Keep a quadcopter's blades off walls. One of these goes outside each rotor, and the owner must be able to swap it with one screw.

Datum: the rotor's axis, x outward along the craft's diagonal, heights from the floor. The blades sweep a 66.2 mm radius; their lowest point is 98 mm, and 101.7 at the tips. The pod offers a flat at 84.2 mm from x = 2.5 outward, with a 5.7 mm tube at the axis. Two 1.95 mm holes lie at (3.3, ±8.1) in a ledge at 78.8, inside 4 mm notches that open outward at 29.5° to x. A 6 mm recess at x = 12.6 has its floor at 82.4 and a pilot for a 1.5 mm screw.

The next rotors stand 161 mm away, at 135° to x on both sides. Walls are square to the craft, so contact comes at up to 45° from x. The 119 g craft may touch at 1 m/s. Make 800,000 a year, as light as you can.

The knock carries 0.5 × 0.119 × 1² = 0.06 J. A part that gives way softly takes this better than a stiff one, so it is injection moulded in polypropylene. How far it bends has to be tested.

Contact comes within 45° of the diagonal, so a full ring would be dead weight. A bow at 80 mm radius spans ±41.5°, with its ends hooked inward so that they do not catch. It is 2.3 x 3.7 mm in the middle and thins to 1.9 mm at the ends. It leaves over 12 mm to the blade circle, and almost 10 at the hooked ends.

Three struts carry it. They pass well below the blades and then climb to the bow at 93 mm.

At the root a 1.1 mm plate lies on the flat. Two pegs in the notches stop it turning, and the boss at x = 12.6 takes the single screw. The mould parts through the middle of struts and bow, so no side action is needed.

The part in CadQuery (millimetres):

```python
"""Guard."""

import math
import cadquery as cq

CLEAR = 1.7
COUNTERBORE = 3.2
LEDGE_Z, SEAT_Z, SEAT_X, DRUM_R = 78.8, 84.2, 2.5, 10.6  # the step in the pod that the guard sits on
TUBE_D = 5.7
TIP_X = 12.6
GUARD_R, GUARD_Z, GUARD_SPAN, STRUT_ANGLE = 80, 93, 41.5, 33.4
STRUT = [(8, 84.6, 3, 3.2), (15, 84.4, 3, 3.4), (30, 83.2, 2.6, 2.9), (46, 82.6, 2.2, 2.4), (57, 83.7, 2.1, 2.1), (65, 86.6, 2, 2), (73, 90.9, 2, 1.9), (77, 92.6, 2, 1.9), (GUARD_R, GUARD_Z, 2, 1.9), (85, GUARD_Z, 2, 1.9)]
BOW = [(0, 2.3, 3.7), (20, 2.3, 3.4), (STRUT_ANGLE, 2.2, 2.6), (GUARD_SPAN, 1.9, 1.9)]  # angle, width, depth
HOOK_R, HOOK_L = 2.2, 1.6
PEG_AT, PEG_D, PEG_TOP, PEG_PIN = (3.3, 8.1), 3.7, 87, 1.8
GUARD_BOSS_D, GUARD_BOSS_Z, GUARD_HEAD_Z, PLATE_T = 5.6, (82.4, 86), 85, 1.1


def turned(p, angle):
    """The point p, turned about the Z axis."""
    c, s = math.cos(math.radians(angle)), math.sin(math.radians(angle))
    return cq.Vector(p.x * c - p.y * s, p.x * s + p.y * c, p.z)


STRUT_END = turned(cq.Vector(GUARD_R, 0, 0), STRUT_ANGLE)


def eased(rows, x):
    """The other columns at x, on smooth curves through the rows that never overshoot them."""
    k = min(max(sum(r[0] <= x for r in rows) - 1, 0), len(rows) - 2)
    step = rows[k + 1][0] - rows[k][0]
    t, out = (x - rows[k][0]) / step, []
    for c in range(1, len(rows[0])):
        rates = [(b[c] - a[c]) / (b[0] - a[0]) for a, b in zip(rows, rows[1:])]
        slopes = [rates[0], *(2 * p * q / (p + q) if p * q > 0 else 0 for p, q in zip(rates, rates[1:])), rates[-1]]
        out.append((1 + 2 * t) * (1 - t) ** 2 * rows[k][c] + t * (1 - t) ** 2 * step * slopes[k] + t * t * (3 - 2 * t) * rows[k + 1][c] + t * t * (t - 1) * step * slopes[k + 1])
    return out


def both_sides(solid):
    return cq.Workplane(solid).add(solid.mirror("XZ"))


def rod(rows, up=cq.Vector(0, 0, 1)):
    """A smooth rod through rows of (place, width, depth); its oval sections stand square to the path."""
    sections = []
    for k, (at, width, depth) in enumerate(rows):
        way = (rows[min(k + 1, len(rows) - 1)][0] - rows[max(k - 1, 0)][0]).normalized()
        side = up.cross(way).normalized()
        ring = [at + side * (width / 2 * math.sin(a)) - way.cross(side) * (depth / 2 * math.cos(a)) for a in (math.pi * j / 4 for j in range(8))]
        sections.append(cq.Wire.assembleEdges([cq.Edge.makeSpline(ring, periodic=True, parameters=list(range(9)))]))
    return cq.Solid.makeLoft(sections)


def strut(start, end, stout, steps=22):
    rows = []
    for k in range(steps + 1):
        at = start + (end - start) * (k / steps)
        z, width, depth = eased(STRUT, at.Length)
        grow = 1 + (stout - 1) * (1 - k / steps)
        rows.append((cq.Vector(at.x, at.y, z), width * grow, depth * grow))
    return rod(rows)


def bow():
    """The guard's arc, with a hook turned in at each end."""
    rows = []
    for angle in (*range(0, 37, 4), 38.5, 40.3, GUARD_SPAN):
        rows.append((turned(cq.Vector(GUARD_R, 0, GUARD_Z), angle), *eased(BOW, angle)))
    thin = BOW[-1][1]
    turn = [cq.Vector(GUARD_R - HOOK_R, 0, GUARD_Z) + turned(cq.Vector(HOOK_R, 0, 0), a) for a in (30, 60, 90)]
    tip = [(turn[-1] - cq.Vector(HOOK_L * f, 0, 0), thin * g) for f, g in ((0.5, 1), (0.85, 0.88), (1.05, 0.55))]
    rows += [(turned(cq.Vector(p.x, p.y, eased(STRUT, math.hypot(p.x, p.y))[0]), GUARD_SPAN), d, d) for p, d in [*((p, thin) for p in turn), *tip]]  # the hook dips with the mould's parting
    return rod([(cq.Vector(p.x, -p.y, p.z), w, d) for p, w, d in rows[:0:-1]] + rows)


waist = STRUT[0][1]
section = (
    cq.Sketch()
    .polygon([
        (0, LEDGE_Z - 1.2),
        (PEG_PIN / 2 - 0.05, LEDGE_Z - 1.2),
        (PEG_PIN / 2, LEDGE_Z + 0.1),
        (PEG_D / 2 - 0.2, LEDGE_Z + 0.1),
        (PEG_D / 2, waist + 0.2),
        (PEG_D / 2 - 0.05, PEG_TOP),
        (0, PEG_TOP),
        (0, LEDGE_Z - 1.2),
    ])
    .vertices(">XY")
    .fillet(PEG_D / 2 - 0.4)
)
peg = cq.Workplane("XZ").placeSketch(section).revolve(360, (0, 0, 0), (0, 1, 0))

boss = (
    cq.Workplane("XY", origin=(TIP_X, 0, GUARD_BOSS_Z[0]))
    .circle(GUARD_BOSS_D / 2)
    .extrude(GUARD_BOSS_Z[1] - GUARD_BOSS_Z[0])
    .edges(">Z")
    .fillet(0.5)
)

# root plate
plate = (
    cq.Workplane("XY", origin=(0, 0, SEAT_Z))
    .circle(DRUM_R + 0.1)
    .circle(TUBE_D / 2 + 0.4)
    .extrude(PLATE_T)
    .intersect(
        cq.Workplane("XY", origin=(SEAT_X + 0.2, 0, SEAT_Z))
        .box(TIP_X - SEAT_X - 0.2, 2 * PEG_AT[1] + 1, PLATE_T, centered=(False, True, False))
    )
)

# bead round its edge
bead = (
    cq.Workplane("XY", origin=(0, 0, SEAT_Z + PLATE_T))
    .circle(DRUM_R - 0.1)
    .circle(DRUM_R - 1.1)
    .extrude(0.35)
    .intersect(
        cq.Workplane("XY", origin=(PEG_AT[0] + 1, 0, SEAT_Z + PLATE_T))
        .box(TIP_X - PEG_AT[0] - 1, 2 * PEG_AT[1] + 0.6, 0.35, centered=(False, True, False))
    )
)

guard = (
    plate.union(bead)
    .union(both_sides(peg.translate((*PEG_AT, 0)).val()).add(boss.val()))
    .union(cq.Workplane(strut(cq.Vector(TIP_X + 1, 0, 0), cq.Vector(GUARD_R, 0, 0), 1.0)))
    .union(both_sides(strut(cq.Vector(*PEG_AT, 0), STRUT_END, 0.9)))
    .union(cq.Workplane(bow()))
    .copyWorkplane(cq.Workplane("XY", origin=(0, 0, GUARD_BOSS_Z[1] + 1)))
    .pushPoints([(TIP_X, 0)])
    .cboreHole(CLEAR, COUNTERBORE, GUARD_BOSS_Z[1] + 1 - GUARD_HEAD_Z)
)

result = guard
```
